The front of a tilting steel cradle, 300 mm wide and 140 mm high, has to be closed against spatter and hands; a gearbox works behind it. From the middle of that front, M6 threads 12 mm deep lie at ±144 mm across and ±50 mm up and down, in the edges of two 12 mm side plates. The gearbox's screw heads come within 5 mm of the front plane. The part also carries the machine's data plate, 160 × 120 mm, on four 4 mm blind rivets at ±74 mm across, 45 mm above and 63 mm below the middle. Someone may push against it with 200 N. The yearly need is 200.

A flat plate is enough if it is stiff enough to stay off the gearbox. Treated as a strip 140 mm wide between screws 288 mm apart, 3 mm steel bends 1.5 mm under 200 N, against a gap of 5 mm. At half the thickness it would bend eight times as far, 12 mm, and would need folded edges.

So I make it from 3 mm S235, 300 × 140 mm, flush with the cradle. The outline, the four 6.6 mm screw holes and the four 4.2 mm rivet holes are laser-cut in one go, with no bends. The screw holes are 6 mm from the side edges, because they must meet the middle of 12 mm plates.

Tumbling breaks the cut edges. The cover is painted all over without masking, since the screw holes have room for the paint.

The part in FreeCAD (millimetres):

```python
"""Front cover."""

import FreeCAD as App
import Part
from FreeCAD import Vector

CLEAR = {4: 4.5, 5: 5.5, 6: 6.6, 8: 9, 10: 11, 12: 13.5, 16: 17.5}


def square(x, y=None):
    """The four corners of a centred hole pattern."""
    return [(a * x, b * (y or x)) for a, b in ((1, 1), (-1, 1), (-1, -1), (1, -1))]


CRADLE_HALF = 150
CRADLE_PLATE = 12
CRADLE_UNDER = 191
CRADLE_LOW = 63
CRADLE_TOP = CRADLE_UNDER + CRADLE_PLATE
FRONT_T = 3
FRONT_SCREWS = square(CRADLE_HALF - CRADLE_PLATE / 2, 50)
RATING_Y = -9
RATING_RIVETS = square(74, 54)
RATING_HOLE = 4.2

width = 2 * CRADLE_HALF
height = CRADLE_TOP - CRADLE_LOW
cover = Part.makeBox(width, height, FRONT_T, Vector(-width / 2, -height / 2, 0))
corners = [e for e in cover.Edges if e.BoundBox.ZLength > FRONT_T / 2]
cover = cover.makeFillet(1, corners)

holes = [
    Part.makeCylinder(CLEAR[6] / 2, FRONT_T + 2, Vector(x, y, -1))
    for x, y in FRONT_SCREWS
]
holes += [
    Part.makeCylinder(RATING_HOLE / 2, FRONT_T + 2, Vector(x, y + RATING_Y, -1))
    for x, y in RATING_RIVETS
]
cover = cover.cut(holes)

result = cover
Part.show(result)
```
